- Covers the turning sensor head of an indoor robot, at up to 60 rpm, within reach of hands.
- Datum: the axis of rotation and the floor; angles from one scanner (mm).
- Outline: radius 123 at height 1,146, 95 at 1,204, 63 at 1,256.
- Below: a fixed shoulder whose rim ends at 1,144.8, with an inner radius of about 120. Nothing may rub, and no one should see or poke straight in.
- Carried by a turning plate, top face at 1,189, with M4 threads on radius 48 at 60, 180 and 300 degrees.
- Three scanners, 120 degrees apart, have bodies 50 square, their backs centred on radius 67 at 1,214. Their axes rise 35 degrees, and they come out along them.
- Above: a cap with three M3 screws on radius 50 at 30, 150 and 270 degrees.
- The head must stay balanced.
- 40 a year.

Three slanted openings, inward lugs and a skirt would need a mould with several slides. Nylon powder printing makes them all in one piece with no tool, which suits 40 a year. The shell is 3 mm PA12, filled and painted.

It starts at 1,147.2, which leaves a running gap of 2.4 mm above the shoulder. A skirt 2 mm thick, of 117 mm outer radius, reaches 7 mm down inside the rim. It overlaps the rim by 4.6 mm with about 3 mm of air, so there is no straight way in.

The scanner openings are 51.6 mm square and cut along each scanner's own axis, so a scanner slides out with 0.8 mm a side.

Three lugs, 12 mm wide and 5 mm thick at the screws, rest on the plate and run out into the wall. Three bosses under the top edge take threaded inserts for the cap. Every feature repeats at 120 degrees, so the shroud adds no imbalance by design.

The model, in OpenSCAD:

```openscad
// Head shroud.

$fn = 96;

HEIGHT = 1300;
WAIST_Z = 393;
BELT_Z = 678;
SHOULDER_Z = 960;
HEAD_Z = 1146;
CAP_Z = 1256;
SPINDLE_ROWS = [[108, 200], [156, 280], [190, WAIST_Z], [211, 500], [218, BELT_Z], [205, 820], [179, SHOULDER_Z],
                [123, HEAD_Z], [95, 1204], [63, CAP_Z], [39, 1283], [0, HEIGHT]];  // radius, height
WALL = 3;
HEAD_GAP = 2.4;
POST_TOP = 1085;
SCANNER_TILT = 35;
SCANNER = 50;
SCANNER_R = 67;
SCANNER_Z = 1214;
THIRDS = [0, 120, 240];
HEAD_DECK_T = 6;
HEAD_BASE = POST_TOP + HEAD_DECK_T;
ROTOR_Z = 93;
ROTOR_T = 5;
ROTOR_TOP = HEAD_BASE + ROTOR_Z + ROTOR_T;
LUG_ANGLE = 60;
CAP_ANGLE = 30;
LUG_R = 48;
CAP_SCREW_R = 50;
CLEAR_4 = 4.5;  // clearance hole
STEPS = 48;     // rows of facets up the skin
eps = 0.01;

// The outline of the robot's round body: a smooth cubic spline through the rows.
last = len(SPINDLE_ROWS) - 1;
chords = [for (i = [0:last - 1]) norm(SPINDLE_ROWS[i + 1] - SPINDLE_ROWS[i])];

// Tangents at the rows that keep the curvature continuous; the two ends are fixed.
function settle(m, rounds = 60) =
    rounds == 0 ? m :
    settle([for (i = [0:last])
        i == 0 || i == last ? m[i] :
        let (a = chords[i - 1], b = chords[i],
             before = SPINDLE_ROWS[i] - SPINDLE_ROWS[i - 1],
             after = SPINDLE_ROWS[i + 1] - SPINDLE_ROWS[i])
        (3 * (before / (a * a) + after / (b * b)) - m[i - 1] / a - m[i + 1] / b) / (2 / a + 2 / b)
    ], rounds - 1);

tangents = settle([for (i = [0:last]) i == 0 ? [0.6, 0.8] : i == last ? [-1, 0] : [0, 0]]);

// A point of the outline as radius and height, or one that far inside it; u counts the rows.
function meridian(u, inset = 0) =
    let (i = min(floor(u), last - 1), t = u - i,
         p = SPINDLE_ROWS[i], q = SPINDLE_ROWS[i + 1],
         m = tangents[i] * chords[i], n = tangents[i + 1] * chords[i],
         c = 3 * (q - p) - 2 * m - n,
         d = 2 * (p - q) + m + n,
         along = m + 2 * t * c + 3 * t * t * d)
    p + t * m + t * t * c + t * t * t * d + inset * [-along[1], along[0]] / norm(along);

// How far along the outline that height lies.
function share_at(z, inset = 0, low = 0, high = last, rounds = 48) =
    rounds == 0 ? high :
    let (middle = (low + high) / 2)
    meridian(middle, inset)[1] < z
        ? share_at(z, inset, middle, high, rounds - 1)
        : share_at(z, inset, low, middle, rounds - 1);

function skin_r(z, inset = 0) = meridian(share_at(z, inset), inset)[0];

// The skin between two heights and two depths.
module band_section(z0, z1, outer = 0, inner = WALL) {
    heights = [for (k = [0:STEPS]) z0 + (z1 - z0) * k / STEPS];
    polygon(concat(
        [for (k = [0:STEPS]) [skin_r(heights[k], outer), heights[k]]],
        [for (k = [STEPS:-1:0]) [skin_r(heights[k], inner), heights[k]]]
    ));
}

// An upright plate across a radius, drawn as radius and height.
module rib(points, width) {
    rotate([90, 0, 0])
        linear_extrude(width, center = true)
            polygon(points);
}

module rounded_section(size, radius, grow = 0) {
    offset(r = radius + grow)
        square(size - 2 * radius, center = true);
}

module scanner_place() {
    translate([SCANNER_R, 0, SCANNER_Z])
        rotate([90, 0, 90])
            rotate([-SCANNER_TILT, 0, 0])
                children();
}

module bore(d, z0, z1, r) {
    translate([r, 0, z0 - eps])
        cylinder(d = d, h = z1 - z0 + 2 * eps);
}

foot = HEAD_Z + HEAD_GAP / 2;

lug = [[LUG_R - 6, ROTOR_TOP], [skin_r(ROTOR_TOP) - 2, ROTOR_TOP],
       [skin_r(ROTOR_TOP + 14) - 2, ROTOR_TOP + 14],
       [LUG_R + 8, ROTOR_TOP + 5], [LUG_R - 6, ROTOR_TOP + 5]];

boss = [[CAP_SCREW_R - 5, CAP_Z], [CAP_SCREW_R - 5, CAP_Z - 7],
        [skin_r(CAP_Z - 7) - 2, CAP_Z - 7], [skin_r(CAP_Z) - 2, CAP_Z]];

difference() {
    union() {
        rotate_extrude($fn = 240) {
            band_section(foot, CAP_Z);
            polygon([[115, foot - 7], [117, foot - 7], [117, foot],
                     [skin_r(foot) - 1.5, foot], [skin_r(foot + 3) - 1.5, foot + 3],
                     [115, foot + 3]]);
        }
        for (turn = THIRDS) {
            rotate([0, 0, LUG_ANGLE + turn]) rib(lug, 12);
            rotate([0, 0, CAP_ANGLE + turn]) rib(boss, 10);
        }
    }
    for (turn = THIRDS) {
        rotate([0, 0, turn])
            scanner_place()
                linear_extrude(50)
                    rounded_section(SCANNER, 2, 0.8);
        rotate([0, 0, LUG_ANGLE + turn]) bore(CLEAR_4, ROTOR_TOP, ROTOR_TOP + 5, LUG_R);
        rotate([0, 0, CAP_ANGLE + turn]) bore(4, CAP_Z - 7, CAP_Z, CAP_SCREW_R);
    }
}
```
